One shell of a grapple swings about 62° on each of these pins, and one of the two also carries the cylinder's base. Distances count from the grapple's middle. The cylinder's eye is 64 mm wide and central. On each side follow shell levers at 33 to 53 and 80 to 100 mm, a body boss with a 40 mm long bush at 101 to 141 mm, and a shell lug at 142 to 162 mm. All bores are 40 mm. The cylinder pushes with up to 151 kN, and a boss bears up to 85 kN. The pin must turn with the shell, held by a stop bar on the front lug whose face is 22.3 mm from the pin's axis, and bring grease to both boss bushes. It has to be removable in the yard, in dust and mud; 600 a year.

Bending under the cylinder sizes the pin. The load of 151 kN is spread over 64 mm between levers whose centres are 86 mm apart, which makes 2.0 kN·m, or about 325 MPa at 40 mm diameter. That needs quenched and tempered 42CrMo4, turned, with the journal induction hardened and ground to 39.92 mm.

The front end has a 55 mm head with a flat 22 mm from the axis. The flat meets the stop bar, so the pin turns in the bushes and not in the lugs.

The rear end steps down to M30 for a lock nut. The shank is 325 mm long, 1 mm more than the lugs measure over the outside. The nut tightens its washer against the shoulder and doesn't squeeze the joint.

Each end takes a grease nipple. An axial way leads to a 4 mm cross hole under the nearer boss bush, 121 mm from the middle. Neither way reaches the highly bent centre, which stays solid.

The model, in CadQuery:

```python
"""Main pin, along z: z = 0 is the front lug's outer face, under the head, and the grapple's middle lies at z = 162, toward the rear."""

import cadquery as cq

M10X1 = (10, 1, 9)  # grease nipples, DIN 71412
M30 = (30, 2, 28)
LUG_T = 20
LUG_Y = 142
LEVER_T, LEVER_YS = 20, (33, 80)
PIN_D, PIN_PLAY = 40, 0.08
PIN_HEAD_D, PIN_HEAD_T, PIN_FLAT = 55, 8, 22
PIN_GRIP = 2 * (LUG_Y + LUG_T) + 1
PIN_THREAD = 40
NIPPLE_TAP = 8
GREASE_D = 4
GREASE_PAST = 4
FORK_Y = LEVER_YS[1] + LEVER_T
BUSH_LONG = 40
BOSS_Y = FORK_Y + 1


def section(*points):
    """Half the section of a turned piece, from (diameter, z) points."""
    return cq.Workplane("XZ").polyline([(d / 2, z) for d, z in points]).close()


def grease_way(seat, way, depth):
    """From a nipple's seat to a cross hole so deep."""
    face = cq.Workplane("XY", origin=(0, 0, seat))
    tap = face.circle(M10X1[0] / 2).extrude(-way * NIPPLE_TAP)
    bore = face.circle(M10X1[2] / 2).extrude(-way * (depth + GREASE_PAST))
    return tap.union(bore)


JOURNAL, PIN_END = PIN_D - PIN_PLAY, PIN_GRIP + PIN_THREAD
PIN_HEAD = [(PIN_HEAD_D - 3, -PIN_HEAD_T), (PIN_HEAD_D, 1.5 - PIN_HEAD_T), (PIN_HEAD_D, 0)]
PIN_SHANK = [(JOURNAL, 0), (JOURNAL, PIN_GRIP - 2), (JOURNAL - 2, PIN_GRIP), (M30[0], PIN_GRIP), (M30[0], PIN_END - 1.5), (M30[0] - 3, PIN_END)]
PIN_FEEDS = [(way, seat, LUG_Y + LUG_T + way * (BOSS_Y + BUSH_LONG / 2)) for way, seat in ((-1, -PIN_HEAD_T), (1, PIN_END))]

pin = section((0, -PIN_HEAD_T), *PIN_HEAD, *PIN_SHANK, (0, PIN_END)).revolve(360, (0, 0), (0, 1))
pin = pin.cut(
    cq.Workplane("XY", origin=(PIN_FLAT, 0, -PIN_HEAD_T))
    .box(PIN_HEAD_D, PIN_HEAD_D, PIN_HEAD_T, centered=(False, True, False))
)
for way, seat, z in PIN_FEEDS:
    pin = pin.cut(grease_way(seat, way, abs(seat - z)))
    pin = pin.cut(cq.Workplane("XZ", origin=(0, 0, z)).circle(GREASE_D / 2).extrude(-PIN_D / 2))

result = pin
```
